Between a gearmotor's mounting plate and the plate that holds its shaft's outer bearing, a belt pulley needs a gap of 20 mm, and this part keeps the two plates that far apart. An M4 screw passes through it and clamps it with up to 4 kN, and the back of the running belt comes within 6 mm of the screw's axis. It works in dust on a robotic arm where every gram counts, and four are needed a year.

A plain tube does this: only its length and its square ends matter. It is sawn a little long from aluminium tube, and its ends are faced on a lathe to 20 mm, all four spacers alike within 0.05 mm.

The outside diameter of 10 mm leaves 1 mm to the back of the belt. The bore of 5 mm passes the M4 screw with half a millimetre all round, so the spacer goes on easily. It can also sit that much off centre, which would halve the gap to the belt, so it is pushed away from the belt while the screw is tightened. The wall of 2.5 mm gives 59 mm² of section, and 4 kN on that is 68 MPa, well below what 6061-T6 yields at.

Steel would also hold, at almost three times the weight. A nylon spacer would creep under the screw, and the pulley's shaft would lose its alignment with the bearing.

The model, in OpenSCAD:

```openscad
// Wrist spacer.

$fn = 96;

ARM_T = 3;
FORE_Y = 56;
WRIST_MOTOR_FACE = 27;
WRIST_SPACER_D = 10;
WRIST_SPACER_WALL = 2.5;

WRIST_SPACER = FORE_Y - 3 * ARM_T - WRIST_MOTOR_FACE;

eps = 0.01;

difference() {
    cylinder(d = WRIST_SPACER_D, h = WRIST_SPACER);
    translate([0, 0, -eps])
        cylinder(d = WRIST_SPACER_D - 2 * WRIST_SPACER_WALL, h = WRIST_SPACER + 2 * eps);
}
```
